The right wall of a quadcopter's nose holds the pilot's camera and helps to carry an action camera above it. Sizes are from the centreline (right is -x), the middle between the rotors (nose is -y) and the ground.

It stands on a plate at z 5, with M3 screws from below at x -13.5, y -86.5 and -78. The top plate, at z 25, is screwed to it with M3 at (-15.5, -36.3). The 20 mm wide camera pivots at y -83.5, z 23.5 and tilts 40° in a soft damper that this wall must hold. An 18 mm wide bridge between the walls takes M2 screws at y -68.2 and -56.5, z 32.8. A pin for the action camera is screwed on with M2 at y -84.5, z 40. An antenna holder lies on the outside at x -13.5, with an M2 screw at y -45.5, z 25; its lead passes inward near y -53, z 27. The video transmitter lies behind the foot and under the rest of the wall: it reaches forward to y -68.25 and up to z 18, and the wall must clear it. The bridge loads each wall with 5 N in flight, and crashes add knocks. 3,000 a year.

Screws enter this wall from three directions and it takes knocks, so I mill it from 7075-T6 and anodise it.

Round the camera the inner face is cut back to x -11, which leaves 1 mm beside the camera for the damper's rim. A six-sided window holds the damper itself. Further back the wall comes in to x -9 to meet the bridge. Both stretches are 4.5 mm thick, far more than 5 N needs, for the sake of crashes. Where they meet, beneath the bridge's front end, the cuts in the two faces overlap and leave only 2.5 mm from y -71 to -67: still ample for 5 N, but a weak spot in a crash. So below z 30, clear of the bridge screw's head, the outer face must stay at x -15.5 back to y -67 and only then slope in, to reach x -13.5 by y -62: that makes the wall 4.5 mm thick there too.

The foot widens to x -17 round its two M3 threads, 6 mm deep. Only 1 mm of metal remains inboard of them, the price of the room for the camera. A lug out to x -18.3 takes the top plate's screw.

A round knob above the camera carries the pin. A 3.2 mm slot passes the antenna lead, and a second window lightens the wall. Exposed front edges are bevelled.

The model, in CadQuery:

```python
"""Right cheek."""

import math
import cadquery as cq

PLATE_Z, PLATE_T = 2.5, 2.5
ARM_Z = PLATE_Z + PLATE_T
TOP_Z = 25
M2_CLEAR = 2.2
TAP_DRILL = {1.6: 1.25, 2: 1.6, 2.5: 2.05, 3: 2.5}
BEVEL_RUN = 0.4
CHEEK_SCREWS = [(13.5, -86.5), (13.5, -78)]
LUG_SCREW = (15.5, -36.3)
CHEEK_PAD_X, CHEEK_IN, CHEEK_TAIL_X, CHEEK_OUT, CHEEK_FOOT_X, CHEEK_LUG_X = 9, 11, 13.5, 15.5, 17, 18.3
CHEEK_SLOPE, LUG_Y = (-78, -71), -39.6
CHEEK_LOW, CHEEK_TOP, CHEEK_PEAK, CHEEK_EDGE = 18.4, 37, 41, 0.8
CHEEK_BACK = 35.6
CHEEK_FOOT = (-90.5, -68.5, 10.8)  # from, to, top
CHEEK_FRONT = [(-87.1, 36.6), (-95.8, 36.2), (-103, 16.5), (-96, CHEEK_FOOT[2])]
KNOB_AT, KNOB_R, KNOB_X = (-84.5, 40), 2.6, 13.3
CHEEK_REAR = [(-72, 13, 1.6), (-69, CHEEK_LOW, 1.6), (-33.2, CHEEK_LOW, 1), (-33.2, TOP_Z), (-42.1, TOP_Z, 1.6), (-42.1, 31, 2), (-47, CHEEK_BACK, 2), (-71, CHEEK_BACK, 1.6), (-71, CHEEK_PEAK), (-76, CHEEK_PEAK)]
CHEEK_BEVELS = [  # from, to, size, and the x of the face
    *((start, end, CHEEK_EDGE, CHEEK_OUT) for start, end in zip([(-88.5, 36.5), *CHEEK_FRONT[1:]], CHEEK_FRONT[1:])),
    ((-78.5, CHEEK_TOP), (-88.5, CHEEK_TOP), CHEEK_EDGE, CHEEK_OUT),
    ((-70, CHEEK_PEAK), (-79, CHEEK_PEAK), CHEEK_PEAK - CHEEK_TOP, CHEEK_OUT),
    ((CHEEK_FOOT[1] + 1, CHEEK_FOOT[2]), (CHEEK_FOOT[0] - 1, CHEEK_FOOT[2]), 1, CHEEK_FOOT_X),
]
DAMPER_WINDOW = [(-94, 33.6, 1.6), (-99.5, 17.5, 1.6), (-95, 13.6, 1.6), (-79.5, 13.6, 1.6), (-74.5, 22, 1.6), (-77, 34.2, 1.6)]
VENT_WINDOW = [(-63.3, 33.2, 1.6), (-70.6, 28.2, 1.6), (-70, 22.4, 1.6), (-64.5, 20, 1.6), (-59.2, 23, 1.6), (-59.6, 29, 1.6)]
CAMERA_ROOM = [(-110, 0), (-67, 0), (-67, 29, 4), (-79, 42), (-79, 50), (-110, 50)]
CHEEK_TAP = (6, 6.9)  # depth of the thread and of its hole
BRIDGE_SCREWS = [(-68.2, 32.8), (-56.5, 32.8)]
HOLDER_SCREW = (-45.5, 25)
COAX_SLOT = [(-51.1, 29.6), (-55.1, 23.9)]


def level(z):
    return cq.Workplane("XY").workplane(offset=z)


def side(x):
    return cq.Workplane("YZ").workplane(offset=x)


def rounded(points):
    """For each (x, y) corner its point or, if a third number rounds it, the start, middle and end of its arc."""
    spots = [cq.Vector(*p[:2]) for p in points]
    turns = []
    for k, (point, spot) in enumerate(zip(points, spots)):
        if len(point) == 2:
            turns.append((spot,))
            continue
        r = point[2]
        back = (spots[k - 1] - spot).normalized()
        on = (spots[(k + 1) % len(spots)] - spot).normalized()
        half = back.getAngle(on) / 2
        reach = r / math.tan(half)
        turns.append((spot + back * reach, spot + (back + on).normalized() * (r / math.sin(half) - r), spot + on * reach))
    return turns


def outline(points, plane):
    """A closed wire through such corners."""
    turns = rounded(points)
    first = turns[0][-1]
    wire = plane.moveTo(first.x, first.y)
    for turn in turns[1:] + turns[:1]:
        wire = wire.lineTo(turn[0].x, turn[0].y)
        if len(turn) == 3:
            wire = wire.threePointArc(turn[1], turn[2])
    return wire.close()


def slot(start, end, d, plane, shift=0):
    """A slot of width d with its end centres at start and end, shifted to the right of its way."""
    dy, dz = end[0] - start[0], end[1] - start[1]
    length = math.hypot(dy, dz)
    return plane.center(
        (start[0] + end[0]) / 2 + shift * dz / length,
        (start[1] + end[1]) / 2 - shift * dy / length,
    ).slot2D(length + d, d, math.degrees(math.atan2(dz, dy)))


def bevel(start, end, size, x):
    """What a 90 degree cutter takes off the edge from start to end, which lies in the plane with the metal to its left."""
    tip = slot(start, end, 0.2, side(x + 0.1 - size - BEVEL_RUN), BEVEL_RUN)
    return tip.extrude(size + BEVEL_RUN + 0.2, taper=-45)


def make_left_cheek():
    foot_from, foot_to, foot_top = CHEEK_FOOT
    knob_y, knob_z = KNOB_AT
    knob = [(knob_y + KNOB_R, CHEEK_TOP, 1.6), (knob_y + KNOB_R, knob_z + KNOB_R, KNOB_R - 0.1), (knob_y - KNOB_R, knob_z + KNOB_R, KNOB_R - 0.1)]
    shape = [(*CHEEK_FRONT[0], 1.6), *CHEEK_FRONT[1:], (foot_from, foot_top, 1.6), (foot_from, ARM_Z), (foot_to, ARM_Z), (foot_to, foot_top), *CHEEK_REAR, (-79, CHEEK_TOP, 1.6), *knob]
    part = outline(shape, side(CHEEK_PAD_X)).extrude(CHEEK_LUG_X - CHEEK_PAD_X)
    # inner face: room for the camera
    part = part.cut(outline(CAMERA_ROOM, side(CHEEK_PAD_X)).extrude(CHEEK_IN - CHEEK_PAD_X))
    # outer face: the foot and the lug for the top plate stand proud, and the tail is set in
    part = part.cut(
        level(foot_top)
        .polyline([(CHEEK_OUT, -110), (CHEEK_OUT, CHEEK_SLOPE[0]), (CHEEK_TAIL_X, CHEEK_SLOPE[1]), (CHEEK_TAIL_X, LUG_Y), (25, LUG_Y), (25, -110)])
        .close()
        .extrude(40)
    )
    part = part.cut(
        level(0)
        .polyline([(CHEEK_OUT, -110), (CHEEK_OUT, foot_from), (CHEEK_FOOT_X, foot_from), (CHEEK_FOOT_X, -60), (25, -60), (25, -110)])
        .close()
        .extrude(foot_top)
    )
    part = part.cut(side(KNOB_X).center(-84.5, (CHEEK_TOP + 50) / 2).rect(11, 50 - CHEEK_TOP).extrude(5))
    for edge in CHEEK_BEVELS:
        part = part.cut(bevel(*edge))
    for window in (DAMPER_WINDOW, VENT_WINDOW):
        part = part.cut(outline(window, side(0)).extrude(20))
    part = part.cut(slot(*COAX_SLOT, 3.2, side(0)).extrude(20))
    part = part.cut(side(0).pushPoints([*BRIDGE_SCREWS, KNOB_AT]).circle(M2_CLEAR / 2).extrude(20))
    part = part.cut(side(0).pushPoints([HOLDER_SCREW]).circle(2 / 2).extrude(20))  # M2
    part = part.cut(level(ARM_Z).pushPoints(CHEEK_SCREWS).circle(3 / 2).extrude(CHEEK_TAP[0]))  # M3
    part = part.cut(level(ARM_Z).pushPoints(CHEEK_SCREWS).circle(TAP_DRILL[3] / 2).extrude(CHEEK_TAP[1]))
    part = part.cut(level(TOP_Z).pushPoints([LUG_SCREW]).circle(3 / 2).extrude(CHEEK_LOW - TOP_Z))  # M3
    return part


result = make_left_cheek().mirror("YZ")
```
